- Covers the servo motor on the left of a robot's elbow, where people may bump it with 150 N.
- Datum: the motor's axis on its machined mounting face. x is forward, z up, y outward.
- Motor: 80 mm square, 128 mm long, warm in use. Its terminal block reaches x = 52 between y = 54 and 90. Two plugs point forward from it, and are connected before the cover goes on.
- The elbow's neck stands 40 mm proud of the face forward of x = 77, and also below z = −54 forward of x = 14.
- Threads in the face: M4 at (x, z) = (−30, 60), (−30, −60) and (34, 60).
- Two grease plugs with 12 mm heads, at x = 0, z = ±61, must stay in reach.
- An equipment box begins at z = 120.
- Indoor factory; flame-retardant; green.
- 400 a year.

The cover is a five-sided cup, moulded in green PC-ABS V0 with 2.5 mm walls. It needs no paint.

Its rim runs from x = −56 to 75 and z = −52 to 52, which leaves 2 mm to the neck and keeps both grease plugs outside. The sides lean in by at least 2 degrees toward the crown at y = 140, so the cup draws off its core.

The forward wall has a slot, 48 mm wide at the rim and 92 mm long. Because it is open at the rim, the cover slides on over connected plugs, and the mould's halves can close through it without a slide.

Three ears, 4 mm thick, take the M4 screws. The neck leaves no room for a fourth at the lower front.

The crown's inner face clears the motor by 9.5 mm. A push of 150 N at its middle bends it by an estimated 2 to 5 mm.

The model, in build123d:

```python
"""J3 hood."""

from functools import cache
from build123d import *

ELBOW_RISE = 195
DRAFT = 2
CLEARANCE = {3: 3.4, 4: 4.5, 5: 5.5, 6: 6.6, 8: 9, 10: 11, 12: 13.5, 16: 17.5}
J4_BARREL = 188
NECK_HALF = 40
HOOD_WALL, HOOD_EAR, J3_HOOD_OUT, J4_HOOD_OUT = 2.5, 4, 140, 158.5
J3_HOOD_RIM = [(-56, -52, 12), (75, -52, 12), (75, 52, 12), (-56, 52, 12)]
J3_HOOD_CROWN = [(-50, -47, 10), (54, -47, 10), (68, 47, 10), (-50, 47, 10)]
J3_HOOD_EARS, J4_HOOD_EARS, J4_HOOD_POSTS = [(-30, 60), (-30, -60), (34, 60)], [(129, 84)], [(176, 190), (208, 190)]
J4_HOOD_RIM = [(138, 7, 34), (228, 3, 28), (246, 80, 30), (246, 222, 26), (146, 226, 22)]
J4_HOOD_CROWN = [(146, 11, 30), (224, 7, 24), (242, 84, 26), (240, 206, 22), (158, 210, 18)]
WAYS = {"+X": ((1, 0, 0), (0, 1, 0)), "-X": ((-1, 0, 0), (0, -1, 0)), "+Y": ((0, 1, 0), (-1, 0, 0)),
        "-Y": ((0, -1, 0), (1, 0, 0)), "+Z": ((0, 0, 1), (1, 0, 0)), "-Z": ((0, 0, -1), (1, 0, 0))}


def facing(way, x=0, y=0, z=0):
    """The plane through a point that looks that way. On upright planes the second coordinate is the height."""
    return Plane((x, y, z), x_dir=WAYS[way][1], z_dir=WAYS[way][0])


def oblong(u0, u1, v0, v1, r=0):
    return [(u0, v0, r), (u1, v0, r), (u1, v1, r), (u0, v1, r)]


def inset(points, by):
    """An anticlockwise outline of (u, v, corner radius), moved inward."""
    moved = []
    for k, (u, v, r) in enumerate(points):
        a = (Vector(u, v) - Vector(points[k - 1][:2])).normalized()
        b = (Vector(points[(k + 1) % len(points)][:2]) - Vector(u, v)).normalized()
        shift = Vector(-a.Y - b.Y, a.X + b.X) * (by / (1 + a.dot(b)))
        moved.append((u + shift.X, v + shift.Y, r and max(r - by if a.cross(b).Z > 0 else r + by, 1)))
    return moved


def outline(points, plane=Plane.XY):
    """A sketch through corners (u, v) or (u, v, radius)."""
    with BuildSketch(mode=Mode.PRIVATE) as sketch:
        Polygon(*[p[:2] for p in points], align=None)
        for u, v, r in [p for p in points if len(p) > 2 and p[2]]:
            fillet(sketch.vertices().sort_by_distance((u, v, 0))[0], r)
    face = sketch.sketch.face()
    return plane * (face if face.normal_at().Z > 0 else -face)


def prism(plane, points, depth, mode=Mode.ADD):
    return extrude(outline(points, plane), depth, dir=plane.z_dir, mode=mode)


def spun(plane, steps, mode=Mode.ADD):
    """Revolves the half section (diameter, height) or (diameter, height, radius) about the plane's normal."""
    section = Plane(plane.origin, x_dir=plane.x_dir, z_dir=-plane.y_dir)
    return revolve(outline([(s[0] / 2, *s[1:]) for s in steps], section), Axis(plane.origin, plane.z_dir), mode=mode)


def tube(bore, d, h0, h1):
    return [(bore, h0), (d, h0), (d, h1), (bore, h1)]


def drafted(face, up, down, r_up=0, r_down=0, draft=DRAFT):
    """A cast body that grows both ways from its outline in the parting, with draft and rounded far edges."""
    normal = face.normal_at()
    with BuildPart(mode=Mode.PRIVATE) as body:
        for side, height, r in ((1, up, r_up), (-1, down, r_down)):
            if height:
                half = Solid.extrude(face, normal * side * height)
                flanks = [f for f in half.faces() if abs(f.normal_at().dot(normal)) < 0.5]
                half = half.draft(flanks, Plane(face.center(), z_dir=normal * side), draft)
                add(half.fillet(r, half.faces().sort_by(Axis((0, 0, 0), normal * side))[-1].edges()) if r else half)
    return body.part


def cup(sections, r):
    """A hood's solid shape: lofted from its rim to its crown, whose edge is rounded."""
    with BuildPart(mode=Mode.PRIVATE) as body:
        loft(sections, ruled=True)
        fillet(body.faces().sort_by_distance(sections[-1].center())[0].edges(), r)
    return body.part


def sunk(plane, spots, steps):
    with BuildPart(mode=Mode.PRIVATE) as cutter:
        spun(Plane.XY, steps)
    add([plane * Pos(*spot) * cutter.solid() for spot in spots], mode=Mode.SUBTRACT)


J4_AXIS = facing("+X", z=ELBOW_RISE)
HOODS = {"J3": (J3_HOOD_RIM, 0, J3_HOOD_CROWN, J3_HOOD_OUT, 6, J3_HOOD_EARS), "J4": (J4_HOOD_RIM, NECK_HALF, J4_HOOD_CROWN, J4_HOOD_OUT, 10, J4_HOOD_EARS)}


@cache
def hood_body(axis, wall=0):
    rim, y0, crown, y1, edge, ears = HOODS[axis]
    with BuildPart(mode=Mode.PRIVATE) as body:
        add(cup([outline(inset(rim, wall), facing("-Y", y=y0)), outline(inset(crown, wall), facing("-Y", y=y1 - wall))], edge - wall))
        if not wall:
            for x, z in ears:
                add(drafted(outline(oblong(-7, 12 if axis == "J4" else 7, -10, 10, 5), facing("-Y", x, y0, z)), 0, HOOD_EAR))
    return body.part


axis = "J3"

_, y0, _, y1, _, ears = HOODS[axis]
with BuildPart() as shell:
    add(hood_body(axis))
    add(hood_body(axis, HOOD_WALL), mode=Mode.SUBTRACT)
    sunk(facing("-Y", y=y0), ears, tube(0, CLEARANCE[4], -HOOD_EAR - 1, 1))
    if axis == "J4":  # the rim follows the barrel
        spun(J4_AXIS.rotated((90, 0, 0)), tube(0, J4_BARREL + 2, 100, 260), Mode.SUBTRACT)
        prism(facing("-Y", y=J4_BARREL / 2 - 2), oblong(100, 260, ELBOW_RISE, 240), 60, Mode.SUBTRACT)
        prism(facing("-Y", y=NECK_HALF + 3), oblong(100, 260, 102, 130), 6, Mode.SUBTRACT)
        sunk(facing("-Y", y=y1), J4_HOOD_POSTS, tube(0, CLEARANCE[4], -1, HOOD_WALL + 1))
    else:  # the motor's cables leave toward the forearm
        prism(facing("+X", 50), [(-1, -24), (92, -21, 10), (92, 21, 10), (-1, 24)], 40, Mode.SUBTRACT)

result = shell.part
```
